A firefighting robot's swinging arm turns on a hollow shaft that passes through the hull wall. This part holds the shaft's outer bearing and closes the opening. Zero is the wall's inner face, and outward is positive.

- Bearing 6818 (90 × 115 × 13), from -1.5 to 11.5. It is pushed in from outside and must not move inward.
- Rotary seal 95 × 115 × 8, from 15.5 to 23.5.
- The gear case behind the wall has a recess of 140 mm, 6.47 deep, with a 136 mm bore behind it. The wall clamps the case's face.
- The wall is 9.53 thick, with an opening 126.3 high.
- Outside it lies a clamp ring, bore 126, from 9.5 to 23.5. No water may pass between ring and housing.
- A spacer of 97 mm turns inside the inner end.
- Radial bearing load: 4.5 kN standing, 13.5 kN in a bump.
- Wet and dirty outside, grease inside.
- 240 a year.

The part has to keep a bearing and a seal on one axis and carry 13.5 kN into the gear case. I turn it from 6061-T6 hollow bar. Pilot, nose and bearing seat come from one set-up, so they run true to each other, and it is anodised black with the fits masked.

A flange of 139.9 mm fills the case's recess. It is 6.47 thick, so it ends flush and the wall clamps it together with the case. The bump presses on its rim with 13,500 / (140 × 6.47) = 15 MPa, which aluminium takes.

The nose is 125.9 mm, to pass the clamp ring, and the whole part is 30 mm long. One bore of 114.96 takes both bearing and seal, and a ledge with a 107 mm opening stops the bearing inward.

For the water I cut a groove 4 mm wide under the clamp ring, down to 121.2 mm. That leaves 2.4 mm for a 3 mm O-ring, a squeeze of 20%, over 3.1 mm of wall.

The part in CadQuery (millimetres):

```python
"""Corner housing. z runs outward from its inner end, which lies at -6.47 from the wall's inner face."""

import cadquery as cq

PILOT_PLAY = 0.1
THIN_SEAT = 114.96
CHEEK_T = 9.53
END_Y = 235
INNER_Y = END_Y - CHEEK_T
NOSE_D = 126
CLAMP_T = 14
HOUSING_Z, HOUSING_D, HOUSING_RING, HOUSING_GROOVE = 219, 140, 23, 121.2
HOUSING_FLANGE, HOUSING_L = INNER_Y - HOUSING_Z, END_Y + CLAMP_T - HOUSING_Z
HOUSING = [
    (107, 0),
    (HOUSING_D - PILOT_PLAY, 0, 0.5),
    (HOUSING_D - PILOT_PLAY, HOUSING_FLANGE),
    (NOSE_D - 0.1, HOUSING_FLANGE),
    (NOSE_D - 0.1, HOUSING_RING - 2),
    (HOUSING_GROOVE, HOUSING_RING - 2),
    (HOUSING_GROOVE, HOUSING_RING + 2),
    (NOSE_D - 0.1, HOUSING_RING + 2),
    (NOSE_D - 0.1, HOUSING_L, 1),
    (THIN_SEAT, HOUSING_L, 1),
    (THIN_SEAT, 5),
    (107, 5),
]


def chamfered(rows):
    """(radius, z) points of a section, its chamfers cut."""
    points = []
    for k, (d, z, *size) in enumerate(rows):
        here = cq.Vector(d / 2, z)
        for other in (rows[k - 1], rows[(k + 1) % len(rows)]) if size else ():
            corner = here + (cq.Vector(other[0] / 2, other[1]) - here).normalized() * size[0]
            points.append((corner.x, corner.y))
        if not size:
            points.append((d / 2, z))
    return points


result = (
    cq.Workplane("XZ")
    .polyline(chamfered(HOUSING))
    .close()
    .revolve(360, (0, 0, 0), (0, 1, 0))
)
```
